Fitters open the back of this servo motor to reach its resolver and plugs, and the lid they remove must keep out dust and splashing water when it is back on. It closes a bore of 104 mm in the end shield, whose flat rear face is the datum, and is held by four M4 screws with 4 mm high heads, 51 mm sideways and 26 mm up or down from the axis. It also covers the shield's four M5 tie screws, 30 mm sideways and 51 mm up or down, whose heads end 1 mm in front of that face, and its corners must leave the way free to the motor's four M8 mounting bolts, on a circle of 130 mm. The turning shaft ends 2 mm in front of that face, and nothing may stand more than 10 mm behind it. The lid carries no load but its screws and seal, and 6,000 are needed a year.

With no working load and 6,000 a year, a pressure die casting in A380 suits: the dished inside, the ribs and the outline come out of the die. Only the joint side is turned, because the seal needs a true face and spigot.

The spigot is 5.5 mm long and has 0.04 mm of play in the bore. Its groove leaves 1.15 mm for a 1.5 mm O-ring, a squeeze of 23 %. The lid is 7 mm thick without its spigot, with a 4 mm wall behind the pockets, and six ribs and a ring stiffen it. Counterbores 4.2 mm deep sink the screw heads just below the outer face.

The O-ring holds the lid even with the screws out. A notch 1.5 mm deep on each side, outside the seal, gives a screwdriver a place to lift without marking the sealing faces.

CAD program (CadQuery, mm):

```python
"""Rear cover."""

from math import asin, cos, radians, sin, sqrt, tan
import cadquery as cq

FRAME = 116
BOLT_CIRCLE = 130
REAR_JOINT = 144
COVER_JOINT, LENGTH = 181, 188
RELIEF_R = 8.5  # room for an M8 head behind each bolt hole
RIBBED_W = 60
LOBE_R = 4
REGISTER_D = 104
REGISTER_L, REGISTER_WALL, REGISTER_PLAY = 5.5, 3.5, 0.04
RING_GROOVE_W = 2.1
RING_GROOVE_DEPTH = 1.15
RING_AT = 2.6  # from the joint face
LEAD_IN = 0.5
LOBE_FAR = 51
CORNERS = ((1, 1), (-1, 1), (-1, -1), (1, -1))
COVER_SPOTS = [(x * LOBE_FAR, y * 26) for x, y in CORNERS]
COVER_STOCK = 0.6  # the cover is a pressure die casting
DRAFT, CORE_DRAFT = 1, 2
CAST_R, FOOT_R = 1.5, 0.8
RIB_T = 3
COVER_WALL = 4
COVER_HOLE = 4.5
COVER_HEAD_HOLE = 8
COVER_SEAT = 2.8
PRY_W, PRY_H, PRY_FROM = 8, 1.5, 54
NUT_AF = 18


def lathe_section(points, rounded=(), radius=FOOT_R):
    """A section of (radius, z) points, revolved about Z. rounded: the numbers of the corners that get a radius."""
    section = cq.Sketch().polygon([*points, points[0]])
    for k in rounded:
        corner = cq.selectors.NearestToPointSelector((*points[k], 0))
        section = section.reset().vertices(corner).fillet(radius)
    return cq.Workplane("XZ").placeSketch(section.reset()).revolve(360, (0, 0, 0), (0, 1, 0))


def register_points(bore):
    """The outside of a spigot for that bore, from its joint face to its tip, with the O-ring groove."""
    r = (bore - REGISTER_PLAY) / 2
    root = bore / 2 - RING_GROOVE_DEPTH
    near, far = RING_AT - RING_GROOVE_W / 2, RING_AT + RING_GROOVE_W / 2
    steps = [(r, 0), (r, near), (root, near), (root, far), (r, far), (r, REGISTER_L - LEAD_IN), (r - LEAD_IN, REGISTER_L)]
    return [(x, -z) for x, z in steps]


def register_cut(bore):
    """All that the lathe takes from a joint face and its spigot."""
    inner, clear = bore / 2 - REGISTER_WALL - 2, -(REGISTER_L + 2)
    return lathe_section([(FRAME, 0), *register_points(bore), (inner, -REGISTER_L), (inner, clear), (FRAME, clear)])


def spigot_blank(bore, face, stock):
    """A drafted ring that stands on a face of a casting, with a radius at both feet."""
    inner, outer, tip = bore / 2 - REGISTER_WALL, bore / 2 + stock, face - REGISTER_L
    lean, sunk = REGISTER_L * tan(radians(CORE_DRAFT)), face + 0.3
    outside = [(outer, tip), (outer + lean, face), (outer + lean + 1, face), (outer + lean + 1, sunk)]
    inside = [(inner - lean - 1, sunk), (inner - lean - 1, face), (inner - lean, face), (inner, tip)]
    return lathe_section([*outside, *inside], rounded=[1, 6])


BOLT_AT = BOLT_CIRCLE / 2 / sqrt(2)
LOBE_EDGE = BOLT_AT - RELIEF_R


def lobed_outline(inset=0.0):
    """The outline of rear shield and cover: bevelled at the sides like the housing, with full lobes round the tie screws."""
    across, lobe = FRAME / 2 - inset, LOBE_EDGE - inset
    bevel = LOBE_EDGE - RIBBED_W / 2
    quarter = [(across, lobe - bevel), (across - bevel, lobe), (lobe, lobe), (lobe, across)]
    half = quarter + [(-x, y) for x, y in reversed(quarter)]
    points = half + [(-x, -y) for x, y in half]
    reliefs = cq.selectors.BoxSelector((-lobe - 1, -lobe - 1, -1), (lobe + 1, lobe + 1, 1))
    return (
        cq.Sketch()
        .polygon([*points, points[0]])
        .vertices(-reliefs)
        .fillet(LOBE_R - inset)
        .reset()
        .vertices(reliefs)
        .fillet(RELIEF_R + inset)
        .reset()
    )


POCKET_R = REGISTER_D / 2 - REGISTER_WALL - 1.4
REAR_L = COVER_JOINT - REAR_JOINT
COVER_T = LENGTH - COVER_JOINT


def pry_notches():
    """A screwdriver's seat on each side, outside the seal, to lift the cover off its O-ring."""
    seat = cq.Sketch().rect(PRY_W, PRY_W + 0.4).vertices().fillet(1).reset()
    x = PRY_FROM + PRY_W / 2
    return (
        cq.Workplane("XY", origin=(0, 0, -COVER_STOCK))
        .pushPoints([(x, 0), (-x, 0)])
        .placeSketch(seat)
        .extrude(PRY_H + COVER_STOCK, taper=5)
    )


def pocket_cores():
    """A round pocket in the middle and six more between the ribs."""

    def rib_side(r):
        angle = radians(30) - asin((RIB_T - 0.5) / 2 / r)
        return r * cos(angle), r * sin(angle)

    (xi, yi), (xo, yo) = rib_side(NUT_AF), rib_side(POCKET_R)
    sector = (
        cq.Sketch()
        .segment((xi, -yi), (xo, -yo))
        .arc((xo, -yo), (POCKET_R, 0.0), (xo, yo))
        .segment((xo, yo), (xi, yi))
        .arc((xi, yi), (float(NUT_AF), 0.0), (xi, -yi))
        .assemble()
        .vertices()
        .fillet(2 * CAST_R)
        .reset()
    )
    depth = COVER_T - COVER_WALL + COVER_STOCK
    base = (0, 0, -COVER_STOCK)
    pocket = (
        cq.Workplane("XY", origin=base)
        .placeSketch(sector)
        .extrude(depth, taper=2 * CORE_DRAFT)
        .faces(">Z")
        .edges()
        .fillet(CAST_R)
    )
    cores = (
        cq.Workplane("XY", origin=base)
        .circle(NUT_AF - RIB_T + 0.5)
        .extrude(depth, taper=2 * CORE_DRAFT)
        .faces(">Z")
        .edges()
        .fillet(CAST_R)
    )
    for k in range(6):
        cores = cores.union(pocket.rotate((0, 0, 0), (0, 0, 1), 60 * k))
    return cores


def rear_cover_casting():
    """A lobed lid with a spigot and a dished, ribbed inside. The die parts at the joint face."""
    return (
        cq.Workplane("XY", origin=(0, 0, -COVER_STOCK))
        .placeSketch(lobed_outline(inset=REAR_L * tan(radians(DRAFT))))
        .extrude(COVER_T + COVER_STOCK, taper=CORE_DRAFT)
        .faces(">Z")
        .edges()
        .fillet(1)
        .union(spigot_blank(REGISTER_D, -COVER_STOCK, COVER_STOCK))
        .cut(pocket_cores())
        .cut(pry_notches())
    )


cover = (
    rear_cover_casting()
    .cut(register_cut(REGISTER_D))
    .faces(">Z")
    .workplane(origin=(0, 0, COVER_T))
    .pushPoints(COVER_SPOTS)
    .cboreHole(COVER_HOLE, COVER_HEAD_HOLE, COVER_T - COVER_SEAT)
)

result = cover
```
